The outside of a snap-off knife's handle is yours: what the hand holds, damp or gloved, while it cuts with 60 N and pulls with up to 100 N. Measure from the tail, on the blade's centre line, in mm.

- Hard core under you: faces 7 from the middle plane at the tail, falling 0.015 per mm. Its edges lie 12 to 13 left, and 22 right at 60, 13 right at 152. It shows through on the spine from 94 to 139.
- Front opening in the core: 16.6 wide. A 13.5 wide thumb button runs along it and must not rub.
- Steel nose: 20.2 x 4.3, ending at 169 to 173. Leave at least 7 free. It is the front of a channel that runs through the handle from 28.5.
- End cap: joint through (-7, 23) and (14, 35), right and forward. It carries on your outline. A bridge on it crosses the front opening, flush with your face, and reaches 3.2 past the joint.

The whole handle stays under 50 wide and 25 thick, button included. We make 500,000 a year.

Damp hands call for a soft skin, so the grip is TPE, moulded over the core as a second shot. It is 2 mm thick on the flat faces and mostly thicker round the belly and the front. Over the spine's shoulders, between the flat face and the rim, it thins to about 1.5 mm.

The belly swings in to 14 mm about 125 mm from the tail and out to 17 mm at 140. That gives the forefinger a hollow, with a guard between it and the nose. Behind the hollow lie five scallops, and on the spine six grooves slanted across it. The scallops are 1 mm deep and the grooves 0.5 mm; both are 8.3 mm apart. The grooves stop short of the hard patch. They are the shallower because they run up onto the spine's shoulders, where the skin is thinner than on the flat faces. Grooves 1 mm deep would leave only about 0.5 mm of skin over the core there, which is thin to fill and soon worn through. At 0.5 mm deep they leave about 1 mm.

The skin turns into the front opening and lines its sides, 1.2 mm thick. That leaves a slot 14.2 mm wide, so the button has 0.35 mm a side. One degree of draft lets the steel out of the slot. At the rear the slot runs out through the joint, so the slider can leave that way.

The part in CadQuery (millimetres):

```python
"""Grip."""

import cadquery as cq
from math import dist, radians, tan

SLANT = 30  # of the scores, the blade's ends and the cap's joint
RISE = tan(radians(SLANT))
SHEET = 0.8
BEND_R = 0.8
TRACK_W = 18.6
TRACK_H, STEP, STEP_ANGLE = 2.7, 0.75, 30
STEP_X = 7.3
FOOT_X = STEP_X - STEP / tan(radians(STEP_ANGLE))
ROOF_Z, SIDE_X, FLAT_X = TRACK_H / 2, TRACK_W / 2 + SHEET, TRACK_W / 2 - BEND_R
LIP_Z, TOP_Z = ROOF_Z - STEP, ROOF_Z + SHEET
CHANNEL_Y = 28.5  # rear end, clear of the cap
NOSE = [(FLAT_X, 168.8), (7.5, 170.4), (-3.5, 173.2), (-FLAT_X, 169.5)]  # the walls run straight to this end, without taper
TAIL_HALF, THINNING = 9, 0.015  # half the thickness at the tail and its fall per mm
ROUNDING = [(0, 0), (0.06, 0.42), (0.26, 0.75), (0.59, 0.94), (1, 1)]  # (inward, upward) from rim to face
BELLY = [(-17, 139.5, -10.4, 139.5), (-15.3, 133, -9.8, 133), (-14.3, 125, -9.3, 125), (-15.1, 118.5, -9.5, 118.5), (-16.1, 113, -9.8, 113),
         (-15.7, 104, -9.7, 104), (-15.6, 90, -9.7, 90), (-15.8, 72, -9.8, 72), (-16.7, 49, -10.4, 49), (-17.5, 28, -11, 28)]
TAIL = [(-17, 15, -10.8, 16), (-15.2, 7.8, -10, 10), (-10.5, 1.8, -7.8, 6.2), (-4, 0, -4, 5), (5, 2.7, 2.8, 7.2), (14.5, 9, 10, 12.5),
        (20, 15.8, 13.8, 18.5), (23, 24, 15, 25.5), (24.6, 33, 15.2, 33.5)]
SPINE = [(25.1, 46, 15, 46), (24.7, 66, 14.5, 66), (23.8, 86, 14, 86), (22.5, 103, 13.2, 103), (20.3, 122, 12, 122), (17.4, 140, 10.8, 140)]
FRONT = [(15.8, 151, 10.1, 149), (15, 156, 9.8, 151.8), (14, 159.7, 9.4, 153.4), (11.5, 161.6, 8.4, 154.3), (8.5, 158.6, 6.8, 154.3),
         (5, 156.5, 4.2, 154), (0, 156.3, 0, 153.8), (-7, 156.8, -6, 154), (-11.8, 155.3, -8.5, 153), (-15.2, 152, -9.8, 150.5), (-16.3, 146, -10.2, 145.5)]
SKIN, CORE_R = 2, 4
CORE = [(-12.3, 152), (-12.2, 120), (-13.2, 45), (-12.7, 4), (22, 4), (22.2, 60), (20.9, 94), (18.2, 120), (13.2, 152)]
SPINE_PAD = [(22, 146.3), (15.1, 134.3), (19.8, 96.5), (30, 88.7), (40, 120)]
JOINT_Y = 27  # where the cap's joint crosses the centre line
JOINT = [(30, 31.2), (14, JOINT_Y + 14 * RISE), (-7, JOINT_Y - 7 * RISE), (-20, -4.5)]
SLOT_W, SLOT_Y, SLOT_R, SLOT_SKIN = 14.2, 30.2, 1, 1.2
SEAM_R, DRAFT, SLIDE_DRAFT = 0.6, 1, 0.6
GROOVES, GROOVE_Y, GROOVE_PITCH, GROOVE_REACH, GROOVE_R, GROOVE_DEPTH = 6, 42, 8.3, 3.8, 1.5, 0.5  # shallow, as the skin is thin on the spine's shoulders
SCALLOPS, SCALLOP_Y, SCALLOP_R, SCALLOP_ARC, SCALLOP_DEPTH = 5, 72.7, 2.8, 10, 1
PLAY = 0.1


def shape():
    """The front half of handle and cap together, rounded from the rim to the flat face."""
    levels = []
    for inward, upward in ROUNDING:
        edges = []
        for rows in (BELLY, [BELLY[-1], *TAIL, *SPINE, *FRONT, BELLY[0]]):
            run = [0.0]
            for a, b in zip(rows, rows[1:]):
                run.append(run[-1] + dist(a[:2], b[:2]))
            plan = [(x + (fx - x) * inward, y + (fy - y) * inward) for x, y, fx, fy in rows]
            points = [cq.Vector(x, y, upward * (TAIL_HALF - THINNING * y)) for x, y in plan]
            tangents = [cq.Vector(0, -1, upward * THINNING)] * 2
            edges.append(cq.Edge.makeSpline(points, tangents=tangents, parameters=run, scale=False))
        levels.append(cq.Wire.assembleEdges(edges))
    return cq.Solid.makeLoft(levels)


HANDLE = shape()


def prism(corners, radius=0, z=0, height=12, taper=0):
    """An upright block on a polygon with rounded corners."""
    outline = cq.Wire.makePolygon([cq.Vector(x, y, z) for x, y in corners], close=True)
    if radius:
        outline = outline.fillet2D(radius, outline.Vertices())
    rise = cq.Vector(0, 0, height)
    if taper < 0:  # widens, with its corners kept sharp
        end = outline.offset2D(-abs(height) * tan(radians(taper)), "intersection")[0]
        return cq.Workplane(obj=cq.Solid.makeLoft([outline, end.translate(rise)]))
    return cq.Workplane(obj=cq.Solid.extrudeLinear(cq.Face.makeFromWires(outline), rise, taper))


def box(x0, x1, y0, y1, z0, z1, taper=0):
    """A block between two corners; with taper it narrows upward."""
    return prism([(x0, y0), (x1, y0), (x1, y1), (x0, y1)], 0, z0, z1 - z0, taper)


def on_handle(start, way):
    """Where a ray meets the handle, and the normal there."""
    start = cq.Vector(start)
    inside = cq.Edge.makeLine(start, start + cq.Vector(way) * 30).intersect(HANDLE)
    point = min((v.Center() for v in inside.Vertices()), key=lambda p: (p - start).Length)
    spot = cq.Vertex.makeVertex(*point.toTuple())
    skin = min(HANDLE.Faces(), key=lambda f: spot.distance(f))
    return point, skin.normalAt(point).normalized()


def groove(y):
    """A rod that is bent round the spine at a slant, sunk into it, and curls out at its end."""
    rim, out = on_handle((40, y, 0.1), (-1, 0, 0))
    top, up = on_handle((rim.x - GROOVE_REACH, y + GROOVE_REACH * RISE, 20), (0, 0, -1))
    rim, top = rim + out * (GROOVE_R - GROOVE_DEPTH), top + up * (GROOVE_R - GROOVE_DEPTH)
    arc = cq.Edge.makeThreePointArc(cq.Vector(top.x, top.y, -top.z), cq.Vector(rim.x, rim.y, 0), top)
    start, centre, way = arc.startPoint(), arc.arcCenter(), arc.tangentAt(1)
    curl = cq.Edge.makeTangentArc(top, way, top + (way + (top - centre).normalized()) * (GROOVE_R + 0.4))
    return (
        cq.Workplane(cq.Plane(start, start - centre, arc.tangentAt(0)))
        .circle(GROOVE_R)
        .sweep(cq.Wire.assembleEdges([arc, curl]), transition="transformed")
    )


def scallop(y):
    """Part of a ring round the belly, sunk into it."""
    rim = on_handle((-40, y, 0.1), (1, 0, 0))[0].x + SCALLOP_DEPTH
    reach = SCALLOP_R + SCALLOP_ARC
    return (
        cq.Workplane(cq.Plane((rim - SCALLOP_R, y, 0), (-1, 0, 0), (0, 0, 1)))
        .circle(SCALLOP_R)
        .revolve(120, (-reach, 0, 0), (-reach, -1, 0))
        .rotate((rim + SCALLOP_ARC, y, 0), (rim + SCALLOP_ARC, y + 1, 0), -60)
    )


def both_sides(front, back):
    """A whole body from its front half and the mirror image of that, or of another half."""
    halves = front, back.mirror("XY")
    faces = [f for half in halves for f in half.faces().vals() if abs(f.Center().z) > 0.01]
    return cq.Workplane(obj=cq.Solid.makeSolid(cq.Shell.makeShell(faces)))


def trimmed(half, cutters, radius):
    """Cuts half of the handle, and rounds the new edges on its outside."""
    outside = HANDLE.Shells()[0]
    old = cq.Compound.makeCompound(half.edges().vals())

    def is_new(edge):
        middle = edge.positionAt(0.5)
        spot = cq.Vertex.makeVertex(*middle.toTuple())
        return middle.z > 0.1 and spot.distance(outside) < 0.001 and spot.distance(old) > 0.001

    part = half
    for cutter in cutters:
        part = part.cut(cutter)
    return part.edges().filter(is_new).fillet(radius)


def cap_room():
    """All that lies behind the cap's joint."""
    return prism([(-20, -20), (30, -20), *JOINT], 4, -12, 24)


def spine_room():
    """Where the core comes through the grip."""
    return prism(SPINE_PAD, 2, taper=2 * DRAFT)


def track():
    """The outside of the channel along the whole knife."""
    half = [(TRACK_W / 2, -ROOF_Z), (TRACK_W / 2, ROOF_Z), (STEP_X, ROOF_Z), (FOOT_X, LIP_Z)]
    corners = half + [(-x, z) for x, z in half[::-1]]
    inside = cq.Wire.makePolygon([cq.Vector(x, 0, z) for x, z in corners], close=True)
    inside = inside.fillet2D(BEND_R + SHEET, [v for v in inside.Vertices() if abs(v.Z - LIP_Z) < 0.01])
    inside = inside.fillet2D(BEND_R, [v for v in inside.Vertices() if abs(v.Z) > ROOF_Z - 0.01])
    outline = cq.Face.makeFromWires(inside.offset2D(SHEET)[0])
    return cq.Workplane(obj=cq.Solid.extrudeLinear(outline, cq.Vector(0, 190, 0)))


def slot():
    """The button's slot, from the slanted bridge to the nose."""
    x = SLOT_W / 2
    return prism([(-x, SLOT_Y - x * RISE), (x, SLOT_Y + x * RISE), (x, 180), (-x, 180)], 1, ROOF_Z, 9, -DRAFT)


def gateway(width, end=40):
    """The slot's run out to the rear, which the bridge closes."""
    return box(-width / 2, width / 2, 10, end, ROOF_Z, 10, -DRAFT)


def passage():
    """The slider's way in, from the cap's joint to the channel."""
    width, height = 2 * SIDE_X + 0.2, 2 * TOP_Z + 0.1
    spread = 2 * 35 * tan(radians(SLIDE_DRAFT))
    return (
        cq.Workplane("XZ", origin=(0, 35, 0))
        .rect(width, height)
        .workplane(offset=35)
        .rect(width + spread, height + spread)
        .loft()
        .cut(prism(channel_plan(), z=-6))
    )


def channel_plan():
    """The floor's outline; the bends and walls end square."""
    right, left = CHANNEL_Y + FLAT_X * RISE, CHANNEL_Y - FLAT_X * RISE
    return [(-12, left), (-FLAT_X, left), (FLAT_X, right), (12, right), (12, NOSE[0][1]), *NOSE, (-12, NOSE[-1][1])]


def core_body():
    """What the grip is moulded over: a rounded bar with a slot."""
    front = cq.Plane((0, 0, TAIL_HALF - SKIN), (1, 0, 0), (0, THINNING, 1))
    bar = prism(CORE, CORE_R + 1, 0, -8, -3 * DRAFT).val().moved(cq.Location(front))
    half = (
        cq.Workplane(obj=bar)
        .faces(">Z")
        .edges()
        .fillet(CORE_R)
        .cut(cq.Workplane("XY", origin=(0, 0, -10)).box(100, 400, 10, centered=(True, True, False)))
    )
    return both_sides(half, half).cut(gateway(SLOT_W + 2 * SLOT_SKIN, 180))


def grip_halves():
    """The grip's front, with the bridge, and its back."""
    half = cq.Workplane(obj=HANDLE)
    half = trimmed(half, [groove(GROOVE_Y + k * GROOVE_PITCH) for k in range(GROOVES)], SEAM_R)
    half = trimmed(half, [scallop(SCALLOP_Y + k * GROOVE_PITCH) for k in range(SCALLOPS)], 2 * SEAM_R)
    half = trimmed(half, [spine_room()], SEAM_R)
    half = trimmed(half, [cap_room()], SEAM_R)
    return trimmed(half.cut(track()), [slot()], SLOT_R), half.cut(track().mirror("XY"))  # the back has no slot


def grip_body():
    """The outside of the grip."""
    return both_sides(*grip_halves()).cut(gateway(SLOT_W - PLAY))


def make_grip():
    return grip_body().cut(core_body().union(passage()))


result = make_grip()
```
